- Carries the yaw bearing of a motion platform on its sideways slide. Castors carry the weight; this part only guides.
- Datum: the yaw axis, at the mounting face of the bushing blocks. X is the direction of sliding.
- Two bushing blocks stand on that face at Y ±84 mm, each with four M8 threads at ±25 mm in X and ±27 mm in Y from its centre. Their shafts run 26 mm above the face.
- An 18 mm spacer and a 12 mm bearing flange stand between them, held by four M10 screws at ±32 × ±32 mm, driven from above.
- Load: 2,160 N peak along Y, 33 mm above the face.
- Room: 11 mm down to the floor, ±65 mm in X, ±130 mm in Y.
- One per machine, 150 a year.

Only 11 mm lies between the blocks and the floor, so nothing may hang below the plate. I cut it from 8 mm S355, which leaves 3 mm of air. It measures 100 × 244 mm with 6 mm corners and a 40 mm central bore.

The eight block screws come from below through 9 mm holes. Their countersinks are 4.5 mm deep, so the heads end flush and 3.5 mm of straight hole remains. The four M10 holes are tapped through the plate, since nuts would touch the floor. Steel is chosen for these threads, which are only 8 mm long.

The side load runs down through the spacer into the plate and up again to the shafts, 30 mm above the plate's middle. With half of it on each block, that bends the plate by 1,080 N × 30 mm = 32,400 N mm. Across a row of countersinks 64 × 8 mm of steel remains, or 683 mm³, so the stress is roughly 50 MPa, far below the 355 MPa at which S355 yields. Laser cutting needs no tool at 150 a year. Powder coat protects the plate, with the threads masked.

CAD program (build123d, mm):

```python
"""Bearing plate. Z = 0 is its underside; the brief's datum, the blocks' mounting face, lies at Z = 8."""

import math
from collections import namedtuple
from itertools import groupby
from build123d import *

Z = Vector(0, 0, 1)
SIDES = (1, -1)
TO_ZERO = (Align.CENTER, Align.CENTER, Align.MAX)


def corners(a, b):
    return [(s * a, t * b) for s in SIDES for t in SIDES]


PITCH = {3: 0.5, 4: 0.7, 5: 0.8, 6: 1, 8: 1.25, 10: 1.5, 16: 2}
TAP_DRILL = {3: 2.5, 4: 3.3, 5: 4.2, 6: 5, 8: 6.8, 10: 8.5, 16: 14}
CLEAR = {3: 3.4, 4: 4.5, 5: 5.5, 6: 6.6, 8: 9, 10: 11, 16: 16.5}
SUNK_HEAD = {6: (13.44, 4), 8: (17.92, 5)}  # diameter, key
PLATE_R = 6
SHAFT_Y = 84
CARRIER_W = 100
CARRIER_L = 244
CARRIER_T = 8
CARRIER_BORE = 40
BUSHING_HOLES = corners(25, 27)
FLANGE_HOLES = corners(32, 32)
Bore = namedtuple("Bore", "at out d depth through tap thread sink flat", defaults=(False, 0, 0, 0, False))


def clear(at, out, d, depth, sink=0):
    """A through hole from a point on the face that looks along out."""
    return Bore(Vector(at), out, d, depth, through=True, sink=sink)


def tapped(at, out, size, thread, through=False):
    depth = thread if through else thread + math.ceil(2 * PITCH[size])
    return Bore(Vector(at), out, TAP_DRILL[size], depth, through, size, thread)


def spot(at, z=Z, x=None):
    return Plane(origin=at, z_dir=z, x_dir=x).location


def drill(bores):
    """Cuts the holes into the part that is being built."""
    for (d, depth, _, tap, thread, sink, _), same in groupby(bores, key=lambda b: b[2:]):
        same = list(same)
        for across, deep in [(d, depth)] + [(tap, thread)] * bool(tap):
            with Locations(*[spot(b.at - b.out * deep / 2, b.out) for b in same]):
                Hole(across / 2, deep / 2)
        if sink:
            with Locations(*[spot(b.at, b.out) for b in same]):
                Cone(d / 2, sink / 2, (sink - d) / 2, align=TO_ZERO, mode=Mode.SUBTRACT)


CARRIER_SCREWS = [(x, s * SHAFT_Y + y) for s in SIDES for x, y in BUSHING_HOLES]
CARRIER_BORES = (
    [clear((x, y, 0), -Z, CLEAR[8], CARRIER_T, SUNK_HEAD[8][0]) for x, y in CARRIER_SCREWS]
    + [tapped((x, y, 0), -Z, 10, CARRIER_T, True) for x, y in FLANGE_HOLES])

with BuildPart() as part:
    with BuildSketch():
        RectangleRounded(CARRIER_W, CARRIER_L, PLATE_R)
        Circle(CARRIER_BORE / 2, mode=Mode.SUBTRACT)
    extrude(amount=CARRIER_T)
    drill(CARRIER_BORES)

result = part.part
```
